Lift for a 45 kg spraying drone comes from folding two-blade propellers. This blade serves those that turn anticlockwise, seen from above. Distances are from the pivot's axis, which stands 29 mm from the rotor's.

- The tip circle is 884 mm across.
- A 3 mm aluminium tang on the blade's mid-plane takes the pull: an eye 26 mm across with a 12 mm bore, and a tongue 17 mm wide that reaches 44 mm out, with 7 mm holes at 21 and 35 mm.
- Two 28 mm washers, 6 mm apart, guide the root. It swings 96° either way until its side, 15 mm from the pivot's line, meets the hub.
- A blade lifts 56 N at 3,150 rpm and 90 N at 4,000 rpm, where it pulls outward with 4.2 kN.
- Rain, grit, sun and spray chemicals.
- 1,600 a year, all alike in weight.

Stiffness, chemical resistance and repeatable weight point to PPS with 40% glass, injection-moulded. At 1,600 a year a mould also beats machining a twisted shape. The plastic is moulded over the tang and keys through its two holes, so the metal, not the plastic, bears on the pivot.

The root is 6 mm thick and 30 mm wide, to suit the washers and the stop. Round the bore, a 15 mm recess on each face bares the tang, where the mould's pins grip it.

The blade runs 413 mm to its tip. Seen from above, it widens to 69 mm at 131 mm out and narrows to 17 mm. The pitch falls from about 20° to 6°, since the outer parts move faster. Just beyond the tang the section is about 209 mm², so 4.2 kN gives 20 MPa; beside the tang's end, past its outer hole, only about 150 mm² is plastic, which makes 28 MPa. Lift bends the blade as well: 90 N some 240 mm further out is 22 N m, or about 120 MPa in a blade that stayed straight. The pull takes off most of this as the blade flexes, but what is left must be proved by spinning blades at 4,000 rpm under lift, behind a guard, before any fly. Thickness falls from 6.4 to 2 mm. From 81 mm out both edges keep a 1 mm land, along which the mould parts.

The part in FreeCAD (millimetres):

```python
"""Propeller blade CCW."""

import math

import FreeCAD as App
import Part
from FreeCAD import Vector


def tan(degrees): return math.tan(math.radians(degrees))


PROP_D, PIVOT_X = 884, 29
BLADE_T = 6
BLADE_ROOT_W = 30
BLADE_NECK = 20
TANG_T, TANG_EYE, TANG_L, TANG_W, TANG_KEYS, TANG_KEY_D, TANG_GRIP_D = 3, 26, 44, 17, (21, 35), 7, 15  # moulded into the root
BLADE_ROWS = [(BLADE_NECK, BLADE_ROOT_W / 2, -BLADE_ROOT_W / 2, 0, 0, BLADE_T, 0.5, BLADE_T), (31, 15.4, -17.5, 0.4, -0.6, 6.4, 0.52, 4.6), (45, 16.2, -23, 1.4, -2.8, 6.4, 0.6, 3.4),
              (62, 18, -30.5, 2.8, -9, 6.4, 0.7, 1.8), (81, 21, -38, 3.9, -15.6, 6.2, 0.75, 1), (103, 24, -42, 4.5, -19, 5.8, 0.75, 1),
              (131, 26, -43, 5, -18, 5.6, 0.75, 1), (171, 24, -39, 5, -13, 5.2, 0.75, 1), (221, 22, -33, 5, -7.5, 4.6, 0.75, 1),
              (271, 19, -29, 5, -4, 4, 0.72, 1), (321, 17, -25, 5, -1.5, 3.4, 0.7, 1), (365, 14, -21, 5, 0.5, 2.9, 0.66, 1),
              (395, 11, -17, 5, 1.8, 2.5, 0.62, 1), (PROP_D / 2 - PIVOT_X, 6, -11, 4.6, 2.8, 2, 0.6, 1)]


def cone(at, way, d, length, draft):
    """A round that narrows along way by its draft."""
    return Part.makeCone(d / 2, d / 2 - length * tan(draft), length, at, way)


def aerofoil(x, lead, trail, lead_z, trail_z, thickness, above, land):
    """A section sheared to its pitch, thickest a third back from the leading edge."""
    shape = ((0, 0), (0.04, 0.42), (0.14, 0.8), (0.33, 1), (0.6, 0.78), (0.82, 0.4), (1, 0))
    faces = [[Vector(x, lead + (trail - lead) * u, lead_z + (trail_z - lead_z) * u + side * (land / 2 + (share * thickness - land / 2) * h)) for u, h in shape]
             for side, share in ((1, above), (-1, 1 - above))]
    curves = []
    for points in faces:
        curve = Part.BSplineCurve()
        curve.interpolate(Points=points, Parameters=[math.sqrt(u) + u for u, _ in shape])
        curves.append(curve.toShape())
    return Part.Wire([curves[0], Part.makeLine(faces[0][-1], faces[1][-1]), curves[1], Part.makeLine(faces[1][0], faces[0][0])])


def make_blade_tang():
    """The blade's eye: it bears on the bush, and the plastic keys into its two holes."""
    eye = Part.makeCylinder(TANG_EYE / 2, TANG_T, Vector(0, 0, -TANG_T / 2))
    shank = Part.makeBox(TANG_L, TANG_W, TANG_T, Vector(0, -TANG_W / 2, -TANG_T / 2))
    corners = [e for e in shank.Edges if abs(e.CenterOfMass.x - TANG_L) < 0.01 and abs(e.CenterOfMass.y) > 1]
    shank = shank.makeFillet(TANG_W / 2 - 2, corners)
    tang = eye.fuse(shank).removeSplitter()
    necks = [e for e in tang.Edges
             if abs(math.hypot(e.CenterOfMass.x, e.CenterOfMass.y) - TANG_EYE / 2) < 0.01 and abs(e.CenterOfMass.y) > 1]
    tang = tang.makeFillet(8, necks)
    return tang.cut([Part.makeCylinder(TANG_KEY_D / 2, TANG_T + 2, Vector(x, 0, -TANG_T / 2 - 1)) for x in TANG_KEYS])


def blade_solid():
    """The blade with its tang; the mould's pins grip the tang round its bore."""
    r, z = BLADE_ROOT_W / 2, -BLADE_T / 2
    outline = Part.Wire([
        Part.Arc(Vector(0, r, z), Vector(-r, 0, z), Vector(0, -r, z)).toShape(),
        Part.makeLine(Vector(0, -r, z), Vector(BLADE_NECK, -r, z)),
        Part.makeLine(Vector(BLADE_NECK, -r, z), Vector(BLADE_NECK, r, z)),
        Part.makeLine(Vector(BLADE_NECK, r, z), Vector(0, r, z)),
    ])
    root = Part.Face(outline).extrude(Vector(0, 0, BLADE_T))
    loft = Part.makeLoft([aerofoil(*row) for row in BLADE_ROWS], True, False, False, 8)
    blade = root.fuse(loft).removeSplitter()
    return blade.cut([cone(way * (TANG_T / 2), way, TANG_GRIP_D, BLADE_T, -2) for way in (Vector(0, 0, 1), Vector(0, 0, -1))])


def make_blade_ccw():
    return blade_solid().cut(make_blade_tang())


result = make_blade_ccw()
Part.show(result)
```
